This worm drives a gate ram's wheel at 25:1 and must stop the wheel from driving back when the power is off. Datum: the worm's axis level with the wheel's centre, z towards the motor.

- Wheel: 25 acetal teeth with a right-hand helix of 3.9°, normal module 1.5, 20° pressure angle, 37.59 mm pitch diameter, 14 mm wide. Its axis lies 29.79 mm away, at right angles.
- Ball bearing 17 x 30 x 7 from z = 30 to 37, then a 1 mm circlip.
- Plain bush, 8 mm bore, z = -26 to -17.
- Motor: face at z = 40; 8 mm shaft with a flat 3.5 mm from its centre, ending at z = 29. It may carry torque only.
- The worm goes in from the motor's end through a 26 mm tunnel.

4,700 rpm; up to 0.55 N m and 284 N of thrust either way. Greased. 20,000 a year.

The centre distance leaves a 22 mm pitch diameter. One start of module 1.5 then has a lead angle of asin(1.5 / 22) = 3.9°, which holds as long as friction stays above about 0.064.

It is turned from 16MnCr5 and case-hardened on thread and journal, then the seats are ground and the flanks polished, since a rough flank would wear acetal. The thread is 26 mm long and 25 mm across, so it passes the tunnel. Towards the motor it runs out into an 18 mm neck, and at the tip over a chamfer, so the cutting tool leaves freely.

A 20 mm shoulder and the circlip fix the ball bearing, which takes the thrust both ways. The motor's shaft slides in a broached bore with 0.1 mm of play and so feels none of it. A 7 mm pilot hole runs deeper than the broached flat and leaves room for chips. The tip journal is 7.94 mm.

The model, in CadQuery:

```python
"""Worm."""

from math import asin, cos, degrees, pi, radians, sqrt, tan
import cadquery as cq

MODULE = 1.5
WORM_D = 22
PRESSURE = 20
HELIX = degrees(asin(MODULE / WORM_D))
WORM_LEAD = pi * MODULE / cos(radians(HELIX))
WORM_HALF, WORM_ROOT, WORM_NECK, WORM_HUB, WORM_TOP, WORM_TIP = 13, 1, 18, 20, 39.3, -26.5
WORM_BEARING, WORM_SEAT, CLIP = (17, 30, 7), 30, (16.2, 20.8, 1)  # 6903 and its circlip: bore, outside, width
SHAFT_D, SHAFT_FLAT, SHAFT_END, SHAFT_PLAY = 8, 3.5, 29, 0.1
SEAT_PLAY = 0.01


def turned(*profile):
    """A round body from its (diameter, z) corners."""
    return (
        cq.Workplane("XZ")
        .polyline([(d / 2, z) for d, z in profile])
        .close()
        .revolve(360, (0, 0, 0), (0, 1, 0))
    )


def with_flat(d, flat, z, height):
    r, x = d / 2, sqrt((d / 2) ** 2 - flat**2)
    return (
        cq.Workplane("XY", origin=(0, 0, z))
        .moveTo(-x, flat)
        .threePointArc((0, -r), (x, flat))
        .close()
        .extrude(height)
    )


def blind_hole(d, depth, point=118):
    """Drilled from z = 0 downward."""
    return turned((0, 0), (d, 0), (d, -depth), (0, -depth - d / 2 / tan(radians(point / 2))))


def thread_groove(root_d, open_d, root_w, angle, lead):
    """One turn of a right-hand groove that starts on +x."""
    half = root_w / 2 + abs(open_d - root_d) / 2 * tan(radians(angle / 2))
    return (
        cq.Workplane("XZ")
        .polyline([(root_d / 2, -root_w / 2), (open_d / 2, -half), (open_d / 2, half), (root_d / 2, root_w / 2)])
        .close()
        .sweep(cq.Workplane(obj=cq.Wire.makeHelix(lead, lead, root_d / 2)), isFrenet=True)
    )


WORM_OUTSIDE, WORM_CORE, JOURNAL, WORM_LAND = WORM_D + 2 * MODULE, WORM_D - 2.5 * MODULE, SHAFT_D - 0.06, WORM_BEARING[0] + SEAT_PLAY
WORM_JOURNAL_END = [(JOURNAL - 1, WORM_TIP), (JOURNAL, WORM_TIP + 0.5), (JOURNAL, -WORM_HALF - 1), (JOURNAL + 2, -WORM_HALF), (WORM_NECK, -WORM_HALF), (WORM_OUTSIDE, 2 - WORM_HALF)]
WORM_HUB_END = [(WORM_LAND - 0.8, WORM_TOP), (WORM_LAND, WORM_TOP - 0.4), (WORM_LAND, WORM_SEAT), (WORM_HUB, WORM_SEAT), (WORM_HUB, WORM_HALF), (WORM_OUTSIDE, WORM_HALF - 2)]
CLIP_AT, WORM_BORED, WORM_PILOT = WORM_SEAT + WORM_BEARING[2], SHAFT_END - 1, 14.5
WORM_GROOVES = [(WORM_NECK, WORM_HALF, WORM_HALF + 5), (CLIP[0], CLIP_AT, CLIP_AT + CLIP[2] + 0.1)]  # thread run-out, circlip


def worm_bore():
    """The motor's shaft slides in it, so it takes no thrust."""
    return with_flat(SHAFT_D + SHAFT_PLAY, SHAFT_FLAT + SHAFT_PLAY / 2, WORM_BORED, WORM_TOP - WORM_BORED)


worm = turned((0, WORM_TIP), *WORM_JOURNAL_END, *WORM_HUB_END[::-1], (0, WORM_TOP))
for root, start, end in WORM_GROOVES:
    ring = cq.Workplane("XY", origin=(0, 0, start)).circle(WORM_OUTSIDE / 2).circle(root / 2).extrude(end - start)
    worm = worm.cut(ring)

groove = thread_groove(WORM_CORE, WORM_OUTSIDE + 0.4, WORM_ROOT, 2 * PRESSURE, WORM_LEAD).val()
thread = (
    cq.Workplane("XY")
    .pushPoints([(0, 0, (k - 0.5) * WORM_LEAD) for k in range(-3, 5 - 1)])
    .eachpoint(lambda loc: groove.moved(loc), True)
)
worm = worm.cut(thread)

worm = worm.cut(blind_hole(2 * SHAFT_FLAT, WORM_PILOT, 140).translate((0, 0, WORM_TOP)))
worm = worm.cut(worm_bore())

result = worm
```
